This side plate carries one end of a dribbler's roller and rocks 7° on a chassis pin. Datum: front face y 0, chassis top z 6, inner face x 0, x outward.

- Bearing 4 × 9 × 4 at (6.5, 37.6), from inside, sunk 1 mm; its cap's M1.6 screws 8.2 mm before and behind, entering 2.9.
- Pivot bush from outside: oblong 5 × 7.6, 3.4 deep, centred (11, 14.8); 3 mm pin. Turned over, the bush lifts the plate 0.4.
- M2.5 stop screw along y at x 1.5, z 27.5; 6 mm washers seat at y 6.5. Damper bears at y 17.7; a 4.4 mm nose inside it ends the swing.
- Motor shroud, inside: M2.5 at (14.4, 51.1), (22, 59.1), grip 3; 2 mm dowels at (11.4, 55.5), (16.1, 61.4), 3 deep.
- Outside: 1 mm sensor board, y 1–4.5 from z 12.8, y 1–10.3 from z 20.6 to 27.9; beam (2.75, 14.3); cover screw M1.6 (12.7, 26.1).
- Front limit: y −5. Inward limit: the kicker's lever, x −3.
- Chassis: open under the plate; it carries the pin's foot from x 7.8 and the stop screw's post from y 19.
- Kick: 970 N on the cap, 5.25 mm inboard.
- 12 yearly.

Bearing, pivot and dowels must keep their places relative to one another, and a kick pulls well inboard of the plate. One milled 7075-T6 piece answers both.

The plate is 7 mm thick: the bearing's seat is 5 mm deep and its relief 5.9 mm, which leaves a 1.1 mm floor. An R11 lobe surrounds the seat and reaches y −4.5, inside the front limit.

The stop screw runs close to the inner face, so the plate swells 2.5 mm inward round it. That keeps 0.8 mm of wall beside the 6.4 mm washer pocket. The shank's slot has 3.6 mm of extra height for the swing and the lift.

The sensor board lies in a 1.5 mm pocket outside, behind a 1 mm aperture that shades it from stray light. The second dowel hole is a short slot pointing at the first, so a small error in spacing cannot jam the shroud. Behind the shroud's end the plate is only a narrow horn, which saves mass.

The model, in CadQuery:

```python
"""Right arm, in side view: X is the brief's y, Y its z and Z its x."""

from math import atan2, cos, degrees, radians, sin, tan
import cadquery as cq


def polar(centre, radius, angle):
    """The point at that radius and angle from a centre."""
    return centre[0] + radius * cos(radians(angle)), centre[1] + radius * sin(radians(angle))


SMALL, SCREW = 1.6, 2.5  # M1.6 for cap and cover, M2.5 for the shroud
PITCH = {SMALL: 0.35, SCREW: 0.45}
CLEARANCE = {SMALL: 1.8, SCREW: 2.8}
SINK = {SMALL: 3.3, SCREW: 4.8}  # counterbores
SMALL_L = 4
DOWEL = 2
DOWEL_ROOM = 3.3
DOWEL_FLOAT = 0.6
LEAD = 0.3  # lead-in chamfers
CORNER = 2.1  # inside corners of outlines, for a 4 mm cutter
PIVOT = (11, 15)
ROLLER = (6.5, 37.6)
MODULE = 0.5
GEAR_TEETH = 41
PINION_TEETH = 27
MOTOR_ANGLE = 72  # from the roller up to the motor, which is set back
MOTOR = polar(ROLLER, MODULE * (GEAR_TEETH + PINION_TEETH) / 2, MOTOR_ANGLE)
INNER, ARM_T = 43, 7  # the arms' inner faces lie INNER to either side of the dribbler's middle; ADJUST_X counts from there too
ARM_W, HEEL, HEEL_R, LOBE_R = 17.7, 5, 7, 11
HOOD = [(4.3, 41.3, 0), (-5.7, 51.3, 11), (6.8, 71, 3), (33.7, 57, 2)]  # corners (y, z, radius) round the motor
HOUSING_FLOOR = (16.3, 29)  # lower rear corner of the left arm's gear housing
HORN = [(29.5, 59.2, 3), (15.8, 66.3, 3), (8.5, 55, 5), (8.5, 43, 0)]  # right arm behind the shroud's end
ADJUST_X, ADJUST_Z, ADJUST_DROP = 44.5, 27.5, 2.7  # the adjusting screw, and how far its pocket runs below it
ADJUST_POCKET, ADJUST_FLOOR, BULGE_R, BULGE_BLEND = 6.4, 6.5, 4, 2
ADJUST_SLOT, ADJUST_RISE = 3.2, 0.9  # the shank's slot, and the room above the screw for the swing
PIVOT_SLOT, PIVOT_SLOT_L = 4, 1.8
BEAM, PORT_D = (2.75, 14.3), 2.5
APERTURE, PORT_DEPTH = 1, 3.5  # in front of the receiver
OPTIC_D, OPTIC_DEPTH = 3.2, 2.6
BEARING_D = 9
SEAT_DEPTH = 5
SHOULDER_D = 7
RELIEF_DEPTH = 5.9
CAP_T = 2.8
CAP_SCREW = 8.2
CAP_SINK = 1.7
SHROUD_TURN = 45
SHROUD_SCREWS = [(0, -3.8), (11, -3.5)]
SHROUD_DOWELS = [(1, 1.5), (8.5, 2.3)]
SHROUD_GRIP = 3  # of the arms, under the screws' heads
PIVOT_BUSH_W = 5
PIVOT_BUSH_H = 2.6
PIVOT_BUSH_L = 3.4
HEIGHT_STEP = 0.4  # by which the bush, turned over, lifts the arm
COVER_SCREW = (12.7, 26.1)
BOARD = [(1, 12.8, 1), (4.5, 12.8, 1), (4.5, 20.6, 4.5), (10.3, 20.6, 1), (10.3, 27.9, 1), (1, 27.9, 1)]
BOARD_PLAY = 0.15
BOARD_POCKET = 1.5
LEAD_Z = 23.4
PAD_Y, PAD_PITCH, SOLDER_ROOM, SOLDER_DEPTH = 8.5, 1.5, 2.4, 1  # the lead's holes in the board, and the room under them
OUTER = INNER + ARM_T
SLOT_MIDDLE = (PIVOT[0], PIVOT[1] - PIVOT_SLOT_L / 2)
BUSH_MIDDLE = (PIVOT[0], PIVOT[1] - HEIGHT_STEP / 2)
CAP_SCREWS = [(ROLLER[0] + s * CAP_SCREW, ROLLER[1]) for s in (-1, 1)]
SHROUD_PLACE = cq.Location((*MOTOR, 0), (0, 0, 1), SHROUD_TURN)


def on_arm(points):
    """Points of the shroud's end, in side view."""
    return [(SHROUD_PLACE * cq.Location((*p, 0))).toTuple()[0][:2] for p in points]


def tap_depths(size, engaged):
    """How deep a blind hole is tapped and drilled for a screw that enters so far."""
    run_out = round(1.5 * PITCH[size] + 0.06, 1)
    return engaged + run_out, engaged + 2 * run_out


def bore(place, *steps, lead=0, point=False):
    """A stepped hole up from the inner face: (diameter, depth) pairs, with a lead-in and a drill's point if asked."""
    rim, top = [(0, 0)] + [(steps[0][0] / 2 + lead, 0)] * bool(lead), lead
    for d, depth in steps:
        rim += [(d / 2, top), (d / 2, depth)]
        top = depth
    rim.append((0, top + point * d / 2 / tan(radians(70))))
    return cq.Workplane("XZ").polyline(rim).close().revolve(360, (0, 0, 0), (0, 1, 0)).translate((*place, 0))


def tapped(place, size, engaged):
    """A blind tapped hole."""
    thread, drill = tap_depths(size, engaged)
    return bore(place, (size, thread), (size - PITCH[size], drill), point=True)


def reamed(place, d, depth):
    """A blind hole for a pin."""
    return bore(place, (d, depth), (round(d - 0.1, 1), depth + 0.5), lead=LEAD, point=True)


def rounded(corners):
    """A polygon from corners (x, y, radius)."""
    points = [c[:2] for c in corners]
    sketch = cq.Sketch().polygon([*points, points[0]])
    for x, y, radius in corners:
        if radius:
            sketch = sketch.vertices(cq.selectors.NearestToPointSelector((x, y, 0))).fillet(radius).reset()
    return sketch


def oblong(centre, z, between, width, height):
    """An upright slot, extruded from that z."""
    return cq.Workplane(origin=(*centre, z)).slot2D(between + width, width, 90).extrude(height)


def adjust_way(x, width, length, rise=0):
    """The adjusting screw's pocket or slot, extruded along X from that x."""
    return (
        cq.Workplane("YZ", origin=(x, 0, 0))
        .center(ADJUST_Z + (rise - ADJUST_DROP) / 2, ADJUST_X - INNER)
        .slot2D(ADJUST_DROP + rise + width, width)
        .extrude(length)
    )


LEG = [(0, ROLLER[1], 0), (0, HEEL, HEEL_R), (ARM_W, HEEL, HEEL_R)]
CHIN = (0, 29)  # where the roller's lobe meets the leg

(y0, z0), (y1, z1, _) = HOUSING_FLOOR, HOOD[-1]
waist = (ARM_W, z0 + (ARM_W - y0) * (z1 - z0) / (y1 - y0), CORNER)  # the leg runs into the housing's back

# the arm, with the inner face on Z = 0 and +Z outward
part = (
    cq.Workplane()
    .placeSketch(rounded([*LEG, waist, *HORN]))
    .extrude(ARM_T)
    .union(cq.Workplane(origin=(*ROLLER, 0)).circle(LOBE_R).extrude(ARM_T))
)
for corner in (CHIN, (HORN[-1][0], ROLLER[1] + LOBE_R)):
    part = part.edges("|Z").edges(cq.selectors.NearestToPointSelector((*corner, ARM_T / 2))).fillet(CORNER)

# the swelling round the adjusting screw
part = part.union(adjust_way(0, 2 * BULGE_R, ARM_W))
part = (
    part.edges("|X")
    .edges(cq.selectors.NearestToPointSelector((ARM_W / 2, ADJUST_Z - ADJUST_DROP - BULGE_R, 0)))
    .fillet(BULGE_BLEND)
)

# the adjusting screw's pocket and slot
part = part.cut(adjust_way(ADJUST_FLOOR, ADJUST_POCKET, -2 * LOBE_R))
part = part.cut(adjust_way(0, ADJUST_SLOT, ARM_W, ADJUST_RISE))

# the pivot's slot, widened outside for its bush
part = part.cut(oblong(SLOT_MIDDLE, 0, PIVOT_SLOT_L, PIVOT_SLOT, ARM_T))
part = part.cut(oblong(BUSH_MIDDLE, ARM_T, PIVOT_BUSH_H, PIVOT_BUSH_W, -(PIVOT_BUSH_L + 0.1)))
part = (
    part.faces(">Z")
    .edges(
        cq.selectors.BoxSelector(
            (PIVOT[0] - PIVOT_BUSH_W, PIVOT[1] - PIVOT_BUSH_W, ARM_T - 0.1),
            (PIVOT[0] + PIVOT_BUSH_W, PIVOT[1] + PIVOT_BUSH_W, ARM_T + 0.1),
        )
    )
    .chamfer(LEAD)
)

# the ball sensor
board = rounded(BOARD).wires().offset(BOARD_PLAY).reset().clean()
part = part.cut(cq.Workplane(origin=(0, 0, ARM_T)).placeSketch(board).extrude(-BOARD_POCKET))
part = part.cut(oblong((PAD_Y, LEAD_Z), ARM_T - BOARD_POCKET, 2 * PAD_PITCH, SOLDER_ROOM, -SOLDER_DEPTH))
outside = cq.Workplane(origin=(0, 0, ARM_T))
part = part.copyWorkplane(outside).pushPoints([BEAM]).cboreHole(APERTURE, OPTIC_D, OPTIC_DEPTH)
part = part.cut(bore(BEAM, (PORT_D, PORT_DEPTH), point=True))
part = part.copyWorkplane(outside).pushPoints([COVER_SCREW]).hole(SMALL, OUTER - ADJUST_X)

# the roller's bearing and its cap, the shroud
part = part.cut(bore(ROLLER, (BEARING_D, SEAT_DEPTH), (SHOULDER_D, RELIEF_DEPTH), lead=LEAD))  # 684, H7
for place in CAP_SCREWS:
    part = part.cut(tapped(place, SMALL, SMALL_L - CAP_T + CAP_SINK))
first, second = on_arm(SHROUD_DOWELS)
part = part.cut(reamed(first, DOWEL, DOWEL_ROOM))
# the arm's second dowel floats toward the first
toward = degrees(atan2(first[1] - second[1], first[0] - second[0]))
part = part.cut(
    cq.Workplane(origin=(*second, 0)).slot2D(DOWEL_FLOAT + DOWEL, DOWEL, toward).extrude(DOWEL_ROOM)
)
part = (
    part.copyWorkplane(outside)
    .pushPoints(on_arm(SHROUD_SCREWS))
    .cboreHole(CLEARANCE[SCREW], SINK[SCREW], ARM_T - SHROUD_GRIP)
)

result = part
```
